- Gives an M6 screw its thread inside a foamed backrest, where nobody can reach to hold a nut.
- It stands on the front of a 1.9 mm steel sheet with a 10 mm hole. Take the sheet's front face as datum.
- The screw comes from behind: M6, 14 mm long, through a 1.6 mm washer and a 6.35 mm steel bar that lies on the sheet's rear.
- In front of the datum there are 9 mm to the surface that the sitter's back presses. Leave about 4 mm of that as foam.
- The foam is poured after the boss is welded on and tapped. Meanwhile a screw in the mould's lid holds the sheet by the boss, and fills the thread to its front end to keep the foam out.
- A 300 N lean 150 mm off centre levers on the bar's edge, 22.5 mm from the screws, and pulls on each of the two with about 850 N.
- Two per chair, 6,000 a year.

The sheet alone would hold less than two turns of an M6 thread, so the boss adds length on the side where there is room. It stands 5 mm high, which leaves 4 mm of foam before it.

A spigot, 9.7 mm in diameter and as long as the sheet is thick, sits in the 10 mm hole and centres the boss for welding. It ends flush with the sheet's rear, so the bar still lies flat. The thread runs through both, 6.9 mm in all. Past the washer and the bar the screw has 6 mm left, so it engages over one diameter and its tip stays inside. For a pull of 850 N that is ample.

The 14 mm body gives a shoulder about 2 mm wide on the sheet and room for a weld round it. The boss is turned from S355 bar in one chucking, and tapped after welding so that heat does not spoil the thread.

The model, in CadQuery:

```python
"""Back boss. Welded on the steel sheet's front face, where its spigot centres it, and tapped M6."""

import cadquery as cq

SHEET_T = 1.9
BOSS_M = 6
BOSS_D = 14
BOSS_H = 5
BOSS_SPIGOT = 9.7

boss = (
    cq.Workplane("XY")
    .circle(BOSS_D / 2)
    .extrude(BOSS_H)
    .faces("<Z")
    .workplane()
    .circle(BOSS_SPIGOT / 2)
    .extrude(SHEET_T)
    .faces(">Z")
    .workplane()
    .hole(BOSS_M)
)

result = boss
```
